A fitter needs a screw that moves the end of a spring bar by a fraction of a micrometre per degree, and then stays put for years inside a balance.

Take the bar's top face as height zero. The bar is aluminium, 5.05 mm thick, and can be tapped M5 x 0.5. The chassis under it begins at -9.05 and has an M4 x 0.7 thread 9.5 mm deep. The bar's end must come down by up to 0.25 mm, against a pull that rises to 150 N. Both threads stay loaded in one direction.

The screw stands 43 mm from the centre plane, and the cover's wall is at 49.5. Above there is 19 mm of room. It is turned from the side or from above, without pushing on the bar. Two per balance make 6,000 a year.

One thread alone moves the bar by its whole pitch. I cut two on one screw: M4 x 0.7 in the chassis and M5 x 0.5 in the bar. A turn sinks the screw 0.7 mm while the bar climbs it by 0.5, so the bar comes down 0.2 mm, or 0.56 µm a degree. The full 0.25 mm takes a turn and a quarter.

In that time the screw sinks 0.88 mm. The M5 part ends 1.55 mm above the chassis, so it never touches down. It is 9 mm long and always fills the bar's thread; the M4 part has 7 mm in the chassis.

The piece is turned from free-cutting brass, which runs well in aluminium. The weakest section is the 3 mm relief between the threads: 150 N over 7.1 mm² is 21 MPa.

The head is 7 mm across, 3 mm clear of the cover, with a 2 mm cross hole. A pin in it gives a long, gentle lever.

The part in OpenSCAD (millimetres):

```openscad
// Adjuster. A differential screw, M5 x 0.5 in the trim bar and M4 in the chassis: a turn draws the bar's end down 0.2, and a degree 0.56 micron.

$fn = 96;
eps = 0.01;

ADJUSTER_STEPS = [-16, -7.5, 3];  // from the bar's top face: the tip, where M5 begins, and the underside of the head; M5 ends 1.5 below that
CAPSTAN = [7, 5];
TOMMY_D = 2;

tip = ADJUSTER_STEPS[0];
step = ADJUSTER_STEPS[1];
end = ADJUSTER_STEPS[2];
d = CAPSTAN[0];
h = CAPSTAN[1];

m4 = [[1.5, tip], [2, tip + 0.5], [2, step - 1.5], [1.5, step - 1.5], [1.5, step]];
m5 = [[2, step], [2.5, step + 0.5], [2.5, end - 1.5], [1.9, end - 1.5], [1.9, end]];

// A piece of revolution about Z from the [radius, z] corners of its section.
module turned(points) {
    rotate_extrude()
        polygon(points);
}

module screw() {
    difference() {
        turned(concat([[0, tip]], m4, m5, [[d / 2, end], [d / 2, end + h], [0, end + h]]));
        translate([0, 0, end + h / 2])
            rotate([0, 90, 0])
                cylinder(h = d + 2 * eps, d = TOMMY_D, center = true);
    }
}

screw();
```
